Design the servo's frame, the visible section between top case and bottom cover. Datum: centre of the servo's bottom face, x toward the output, z up, in mm.

- Joints at z 5.5 and 23; outline 40 x 20. Both neighbours have oval bores, radius 9 about x ±10, and are sealed against spray. Four M2 screws pass on 35 x 15.
- From below: motor, 15 diameter, at x −10.4; potentiometer, 13 diameter, at x 10. Their faces lie at z 21.2, with 5 mm pilots, two M1.6 threads each at y ±5, and a 1.5 mm locating peg each, at x −15.7 and x 15.3. Board 1 thick, an oval of radius 7.9 about x ±10, top at z 5.5, held by two M1.6 screws at x −1.2, y ±5.9.
- Above: at x 10, a bearing of 5 bore, z 26.2 to 30.2, 310 N. At x −1.25, a 2.01 gear pin, 350 N near z 31, steadied at its top. At x −10.4, a 3.5 bush with its flange at z 29.6, inside a turning bell of 7.5 bore.
- A 1 mm thick wheel on the pin, from z 24.45, meets the motor's pinion. Under it lies a thrust washer, 3.5 diameter and 0.3 thick.

3,000 a year.

This part locates the foot of every axis, so all its seats are milled in one block of 6061-T6, which also anodises cleanly for a visible case.

A 3 mm deck separates gears from motor and sensor. It is too thin to hold the loaded pin alone, so I leave a wall between the two lower cavities, 3.85 mm at its thinnest, and run the pin's 5.4 mm deep seat through the deck into it.

The bush stands on a 6.6 mm boss, which clears the bell by 0.45 mm all round. The motor's pinion turns inside this boss, and a 1.5 mm high window lets the wheel in. A 6.2 mm boss, stepped to 5 mm, carries the output bearing. At the step, 310 N x 2 mm / 10.2 mm³ gives 61 MPa.

Oval spigots at both joints have 0.03 mm of play a side and a groove for a 0.5 mm O-ring. Grooves and sunk chevrons dress the outside.

The model, in CadQuery:

```python
"""Middle case."""

from math import acos, atan2, cos, hypot, pi, radians, sin, sqrt, tan
import cadquery as cq

case_l, case_w, corner = 40, 20, 1
cover_h = 5.5
seam_z = 23
output_x = 10
edge_break, lead_in = 0.15, 0.3
groove_w, groove_pitch, groove_depth, groove_saw_d = 1.1, 2.5, 0.3, 20
groove_ends = [(-0.5, -14), (-3.2, -11.5), (-5.7, -9.8), (-3.2, -11.5), (-0.5, -14)]  # X on the two sides
chevron_tip, chevron_l, chevron_h, chevron_angle, chevron_band, chevron_depth = -1.9, 7.4, 15.4, 41, 1.25, 0.25
middle_z = (cover_h + seam_z) / 2

# pitch diameters: module * teeth
motor_pinion_d, first_wheel_d = 0.3 * 9, 0.3 * 52  # 0.3 is the finest hob
third_pinion_d, output_wheel_d = 0.5 * 11, 0.5 * 34
middle_x = output_x - (third_pinion_d + output_wheel_d) / 2
motor_x = middle_x - (motor_pinion_d + first_wheel_d) / 2
pin_depth = 5.5
pin_seat_d = 2
pin_well_d = 1.8
pin_well_depth = 0.7
bush_d = 3.5
bush_hole_depth = 2.4
washer_seat_d = 3.6
washer_sunk = 0.1
spigot_h, lower_spigot_h = 1.2, 1
deck_z = seam_z + spigot_h
motor_boss_z = 29.6
lower_bearing = (5, 13, 4)
lower_bearing_z = 26.2
spigot_r = 8.97
spigot_break = 0.1
seal_groove_r = 8.6
seal_groove_w = 0.6
seal_groove_land = 0.35
screw_l = 35
screw_w = 15
screw_hole = 2.2
motor_boss_d, pinion_room_d, pinion_room_z = 6.6, 4, 26.1
window_x, window_z, window_h = -9.5, 24.3, 1.5  # the first wheel reaches the motor pinion here
output_boss_d, sensor_hole_d = 6.2, 3.2
underdeck_z, cradle_d, bay_x, bay_corner_r = 21.2, 15.1, 1, 3.3
passage_w, passage_z = 8.4, 7.5
pilot_d = 5
pilot_seat_depth = 1.8
peg_r = 5.3
peg_hole = 1.65
face_screw_pitch = 10
small_screw_d = 1.6
small_screw_hole = 1.8
board_t = 1
board_room_r = 8
board_screw_x, board_screw_pitch, board_thread_depth = -1.2, 11.8, 4.8
board_z = cover_h - lower_spigot_h
board_top_z = board_z + board_t
seal_levels = [deck_z - seal_groove_land - seal_groove_w / 2, board_z + seal_groove_land + seal_groove_w / 2]
peg_places = [(motor_x - peg_r, 0), (output_x + peg_r, 0)]
screw_places = [(sx * screw_l / 2, sy * screw_w / 2) for sx, sy in ((1, 1), (-1, 1), (-1, -1), (1, -1))]
face_screw_places = [(x, sy * face_screw_pitch / 2) for x in (motor_x, output_x) for sy in (1, -1)]
board_screw_places = [(board_screw_x, sy * board_screw_pitch / 2) for sy in (1, -1)]
groove_levels = [middle_z + (k - 2) * groove_pitch - groove_w / 2 for k in range(len(groove_ends))]


def level(z, x=0):
    return cq.Workplane("XY", origin=(x, 0, z))


def oval(r, z):
    """The oval that chamber, spigots, seals and board share."""
    return level(z).slot2D(2 * (output_x + r), 2 * r)


def bay():
    """Room for the potentiometer and the board's tall parts."""
    r = cradle_d / 2
    return (
        level(board_top_z)
        .moveTo(output_x, -r)
        .threePointArc((output_x + r, 0), (output_x, r))
        .lineTo(bay_x, r)
        .lineTo(bay_x, -r)
        .close()
        .extrude(underdeck_z - board_top_z)
        .edges("|Z and <X")
        .fillet(bay_corner_r)
    )


def groove_saw_path(long_end, short_end):
    """The slitting saw's centre: where it starts on one side, and how far it swings round the end."""
    saw_r, side = groove_saw_d / 2, case_w / 2
    swing_r = side - groove_depth + saw_r
    start_x = long_end - sqrt(saw_r**2 - (saw_r - groove_depth) ** 2)
    reach = hypot(short_end + output_x, side)
    back = acos((swing_r**2 + reach**2 - saw_r**2) / (2 * swing_r * reach))
    return start_x, swing_r, atan2(-side, short_end + output_x) - back + 3 * pi / 2


def groove(z, long_end, short_end):
    """All that the saw sweeps on its way along the side and round the end."""
    start_x, swing_r, swing = groove_saw_path(long_end, short_end)
    saw_r = groove_saw_d / 2
    inner_r, outer_r = swing_r - saw_r, swing_r + saw_r

    def swung(r, angle):
        return (-output_x - r * sin(angle), r * cos(angle))

    end_x, end_y = swung(swing_r, swing)
    end_tip = (end_x - saw_r * cos(swing), end_y - saw_r * sin(swing))
    return (
        level(z)
        .moveTo(start_x, inner_r)
        .lineTo(-output_x, inner_r)
        .threePointArc(swung(inner_r, swing / 2), swung(inner_r, swing))
        .threePointArc(end_tip, swung(outer_r, swing))
        .threePointArc(swung(outer_r, swing / 2), (-output_x, outer_r))
        .lineTo(start_x, outer_r)
        .threePointArc((start_x + saw_r, swing_r), (start_x, inner_r))
        .close()
        .extrude(groove_w)
    )


def chevron_corners(inset):
    """The chevron's corners as (X, height above the middle of the middle case), drawn in by inset."""
    shift, half = inset / cos(radians(chevron_angle)), chevron_h / 2 - inset
    tip, notch, lean = chevron_tip + shift, chevron_tip + chevron_l - shift, half * tan(radians(chevron_angle))
    return [(tip, 0), (tip + lean, -half), (notch + lean, -half), (notch, 0), (notch + lean, half), (tip + lean, half)]


def chevron():
    return (
        cq.Workplane("XZ", origin=(0, case_w / 2, middle_z))
        .polyline(chevron_corners(0))
        .close()
        .polyline(chevron_corners(chevron_band))
        .close()
        .extrude(chevron_depth, both=True)
    )


def turned(x, *corners):
    """A round piece upright at x, from the (diameter, height) corners of its half section."""
    return (
        cq.Workplane("XZ", origin=(x, 0, 0))
        .polyline([(d / 2, z) for d, z in corners])
        .close()
        .revolve(360, (0, 0, 0), (0, 1, 0))
    )


part = level(cover_h).rect(case_l, case_w).extrude(seam_z - cover_h).edges("|Z").chamfer(corner)

# cooling grooves round each end, and the sunk chevron; the two sides are alike, turned end for end
for turn in (0, 180):
    for z, ends in zip(groove_levels, groove_ends):
        part = part.cut(groove(z, *ends).rotate((0, 0, 0), (0, 0, 1), turn))
    part = part.cut(chevron().rotate((0, 0, 0), (0, 0, 1), turn))

# a spigot at each joint, with the groove of its seal
for z, height, end, seal_z in (
    (seam_z, spigot_h, ">Z", seal_levels[0]),
    (cover_h, -lower_spigot_h, "<Z", seal_levels[1]),
):
    spigot = oval(spigot_r, z).extrude(height).faces(end).edges().chamfer(spigot_break)
    seal_groove = (
        oval(case_w / 2, seal_z)
        .extrude(seal_groove_w / 2, both=True)
        .cut(oval(seal_groove_r, seal_z).extrude(seal_groove_w, both=True))
    )
    part = part.union(spigot.cut(seal_groove))

# boss for the lower output bearing
bearing_top = lower_bearing_z + lower_bearing[2]
part = part.union(turned(
    output_x,
    (0, deck_z), (output_boss_d, deck_z), (output_boss_d, lower_bearing_z), (lower_bearing[0], lower_bearing_z),
    (lower_bearing[0], bearing_top - lead_in), (lower_bearing[0] - 2 * lead_in, bearing_top), (0, bearing_top),
))

# boss over the motor pinion, with a blind seat for the second gear's bush
motor_boss = (
    level(deck_z, motor_x)
    .circle(motor_boss_d / 2)
    .extrude(motor_boss_z - deck_z)
    .faces(">Z")
    .workplane()
    .cskHole(bush_d, bush_d + 2 * edge_break, 90, bush_hole_depth)
)
window = level(window_z, window_x).box(motor_boss_d / 2, motor_boss_d, window_h, centered=(False, True, False))
part = part.union(motor_boss.cut(window))

# press seat of the gear pin, which stops on the step at its foot, and the recess of its thrust washer
washer_z, pin_foot_z = deck_z - washer_sunk, deck_z - pin_depth
part = part.cut(turned(
    middle_x,
    (0, deck_z), (washer_seat_d, deck_z), (washer_seat_d, washer_z), (pin_seat_d + 2 * edge_break, washer_z),
    (pin_seat_d, washer_z - edge_break), (pin_seat_d, pin_foot_z), (pin_well_d, pin_foot_z),
    (pin_well_d, pin_foot_z - pin_well_depth), (0, pin_foot_z - pin_well_depth),
))

# from below: board recess, motor cradle, sensor bay and the passage between them
part = part.cut(oval(board_room_r, board_z).extrude(board_t))
part = part.cut(level(board_top_z, motor_x).circle(cradle_d / 2).extrude(underdeck_z - board_top_z))
part = part.cut(bay())
part = part.cut(level(board_top_z).rect(2 * output_x, passage_w).extrude(passage_z - board_top_z))
seat_top = underdeck_z + pilot_seat_depth
for x, hole_d, hole_top in ((motor_x, pinion_room_d, pinion_room_z), (output_x, sensor_hole_d, bearing_top)):
    part = part.cut(turned(
        x,
        (0, underdeck_z), (pilot_d + 2 * lead_in, underdeck_z), (pilot_d, underdeck_z + lead_in), (pilot_d, seat_top),
        (hole_d, seat_top), (hole_d, hole_top), (0, hole_top),
    ))

# holes for the screws and the pegs
for places, d, z, depth in (
    (screw_places, screw_hole, cover_h, seam_z - cover_h),
    (face_screw_places, small_screw_hole, underdeck_z, deck_z - underdeck_z),
    (peg_places, peg_hole, underdeck_z, deck_z - underdeck_z),
    (board_screw_places, small_screw_d, board_top_z, board_thread_depth),
):
    part = part.cut(level(z).pushPoints(places).circle(d / 2).extrude(depth))

result = part
```
